An upright wall in a steam steriliser shields the electrics from the chamber, carries them on its right face and cools two solid-state relays that switch 7 A and 2.2 A and shed about 1 W per ampere. It stands between the cabinet's floor (z = 0) and a tank deck at z 356.5, with 4.2 mm screws from both at 172 mm right of the chamber axis, y 90 and 310 from the front face; the chamber's insulation reaches 145.5 mm from that axis. The relays centre on y 320, z 270.5 and 210.5, with 4.2 mm screws 23.8 mm either side; a terminal has two such screws at y 329, z 125.5 and 145.5; a power supply, tapped M3 on 117 × 77 mm, centres on y 150, z 165.5, and a circuit board on six M3 standoffs (y 75, 150 and 225; z 240.5 and 330.5); 3,000 a year.

Heat from the relays settles the material. The wall is 2 mm aluminium 5052-H32, which conducts heat far better than steel and spreads it from the two relays over the whole sheet. They give off about 9 W; one face of 0.34 × 0.356 = 0.12 m², at some 4 W/m²K for bare metal in still air, sheds that with a mean rise of about 19 K.

The sheet is laser-cut, with its top and bottom edges folded 22 mm towards the electrics, so that floor and deck each hold it by two screws. Its plain face stands 158 mm from the chamber axis, which leaves 12.5 mm of air beside the insulation. The heads of the power supply's screws lie in that gap.

Relays, terminal, floor and deck use 3.2 mm holes, in which tapping screws cut their own thread. The power supply has 3.4 mm clearance holes, and the standoffs are pressed into 4.2 mm ones.

CAD program (build123d, mm):

```python
"""Partition, drawn lying on its plain face: x is the brief's y, y is the brief's z plus 39.5, and z rises from the plain face towards the electrics."""

from build123d import *

LEFT = -174
RIGHT = 301
DEPTH = 590
BOTTOM = 38
TOP = 465
SKIN, BASE_T, SHELF_T, PARTITION_T = 1, 1.5, 1.2, 2
FLOOR = BOTTOM + BASE_T
FLANGE = 22
SHELF_Z, PARTITION_X, PARTITION_Y = 396, 158, (60, 400)
PILOT = 3.2
FASCIA_X = (176, 300)
PANEL_X = sum(FASCIA_X) / 2
FASCIA_SCREWS = [(PANEL_X + x, 438) for x in (-48, 48)]
TANKS_X, TANK_Y = (-85, 75), 335  # clean and waste
TANK_SCREWS = [(0, -200), (0, 175)]
CONDENSER = Vector(215, DEPTH - SKIN, 150)  # middle of its opening in the back panel
FRAME_H = 126
FRAME_EAR = 18
BOARD_LIFT = 8
BOARD_HOLES = [(x, y) for x in (-75, 0, 75) for y in (-45, 45)]
SUPPLY_HOLES = [(x, y) for x in (-58.5, 58.5) for y in (-38.5, 38.5)]  # a screw may enter the supply by 2
RELAY_HOLES = [(-23.8, 0), (23.8, 0)]
UP, DOWN, FORE, AFT, EAST, WEST = (0, 0, 1), (0, 0, -1), (0, -1, 0), (0, 1, 0), (1, 0, 0), (-1, 0, 0)
CUT = Mode.SUBTRACT


def seat(point, way, x_dir=None):
    """The place of a piece whose z points along way."""
    return Plane(point, x_dir=x_dir, z_dir=way).location


def facing(x, y, z):
    """An upright place whose z points to the user."""
    return seat((x, y, z), FORE, EAST)


def on_partition(y, z):
    return seat((PARTITION_X + PARTITION_T, y, z), EAST, AFT)


PARTITION_AT = seat((PARTITION_X, 0, 0), EAST, AFT)
SIDES = ((RIGHT, EAST), (LEFT, WEST))
FRAME_AT = facing(*CONDENSER)
TANKS_AT = [Pos(x, TANK_Y, SHELF_Z + SHELF_T) for x in TANKS_X]
BOARD_AT, SUPPLY_AT = on_partition(150, 325) * Pos(0, 0, BOARD_LIFT), on_partition(150, 205)
RELAYS_AT, NEUTRAL_AT = [on_partition(320, z) for z in (310, 250)], on_partition(345, 175)
SIDE_SCREWS = [seat((x, y, z), out) for x, out in SIDES for y, z in ((32, 355), (55, 48), (DEPTH / 2, 48), (DEPTH - 55, 48))]
TOP_SCREWS = [seat((x, 32, 402), out) for x, out in SIDES]
WRAP_SCREWS = [seat((x, DEPTH + SKIN, z), AFT) for x in (LEFT + 12, RIGHT - 12) for z in (90, 355)] + [
    seat((x, DEPTH + SKIN, TOP - 12), AFT) for x in (LEFT + 60, RIGHT - 60)]
FRONT_SCREWS = [seat((x, 11, BOTTOM - SKIN), DOWN) for x in (-120, 0, 150)]
BACK_SCREWS = [seat((x, DEPTH, 50), AFT) for x in (-100, 20, 140)]
SHELF_SCREWS = [seat((x, DEPTH, SHELF_Z - 11), AFT) for x in (-150, -10, 150)]
PARTITION_FEET = [seat((PARTITION_X + 14, y, BOTTOM), DOWN) for y in (90, 310)]
PARTITION_TOPS = [seat((PARTITION_X + 14, y, SHELF_Z + SHELF_T), UP) for y in (90, 310)]
FRAME_SCREWS = [FRAME_AT * seat((x, side * (FRAME_H + FRAME_EAR) / 2, -SKIN), DOWN) for x in (-55, 55) for side in (-1, 1)]
TANK_FIXINGS = [tank * seat((x, y, -SHELF_T), DOWN) for tank in TANKS_AT for x, y in TANK_SCREWS]
RELAY_SCREWS = [relay * Pos(x, y, 3) for relay in RELAYS_AT for x, y in RELAY_HOLES]
NEUTRAL_SCREWS = [NEUTRAL_AT * Pos(-16, y, 3) for y in (-10, 10)]
SUPPLY_SCREWS = [SUPPLY_AT * seat((x, y, -PARTITION_T), DOWN) for x, y in SUPPLY_HOLES]
STANDOFFS_AT = [BOARD_AT * Pos(x, y, -BOARD_LIFT - PARTITION_T) for x, y in BOARD_HOLES]
SHEET_SCREWS = {"side": SIDE_SCREWS, "top": TOP_SCREWS, "wrap": WRAP_SCREWS, "front": FRONT_SCREWS, "back": BACK_SCREWS, "shelf": SHELF_SCREWS,
                "partition foot": PARTITION_FEET, "partition top": PARTITION_TOPS, "frame": FRAME_SCREWS, "tank": TANK_FIXINGS,
                "relay": RELAY_SCREWS + NEUTRAL_SCREWS, "fascia": [seat((x, SKIN, z), AFT) for x, z in FASCIA_SCREWS]}


def rod(d, start, end, mode=Mode.ADD):
    """A round along z."""
    with Locations((0, 0, (start + end) / 2)):
        Cylinder(d / 2, abs(end - start), mode=mode)


def drill(place, seats, d, depth=5):
    """Holes in the piece that stands at place, under each of the seats."""
    with Locations(*[place.inverse() * s for s in seats]):
        rod(d, -depth, depth, CUT)


def pan(xs, ys, t, flanges):
    """Folded sheet, outside xs by ys, inside radius t. A flange: edge, height (minus: downward), from, to."""
    edges = {"x0": xs[0], "x1": xs[1], "y0": ys[0], "y1": ys[1]}
    inward = {edge: 1 if edge[1] == "0" else -1 for edge in edges}
    x0, x1, y0, y1 = [v + inward[edge] * 2 * t * any(f[0] == edge for f in flanges) for edge, v in edges.items()]
    with BuildPart() as sheet:
        with Locations((x0, y0)):
            Box(x1 - x0, y1 - y0, t, align=Align.MIN)
        for edge, height, start, end in flanges:
            out, rise = -inward[edge], 1 if height > 0 else -1
            with BuildSketch(Plane.XZ.offset(-end) if edge[0] == "x" else Plane.YZ.offset(start)):
                with Locations((edges[edge] - out * 2 * t, t / 2 + rise * 1.5 * t)):
                    Circle(2 * t)
                    Circle(t, mode=CUT)
                    with Locations((out * t, -rise * t)):
                        Rectangle(2 * t, 2 * t, mode=Mode.INTERSECT)
                    with Locations((out * 1.5 * t, height / 2 - rise * t)):
                        Rectangle(t, abs(height) - 2 * t)
            extrude(amount=end - start)
    return sheet.part


with BuildPart() as partition:
    add(pan(PARTITION_Y, (FLOOR, SHELF_Z), PARTITION_T, [(e, FLANGE, *PARTITION_Y) for e in ("y0", "y1")]))
    drill(PARTITION_AT, PARTITION_FEET + PARTITION_TOPS + SHEET_SCREWS["relay"], PILOT, 6)
    drill(PARTITION_AT, SUPPLY_SCREWS, 3.4)
    drill(PARTITION_AT, STANDOFFS_AT, 4.2)

result = partition.part
```
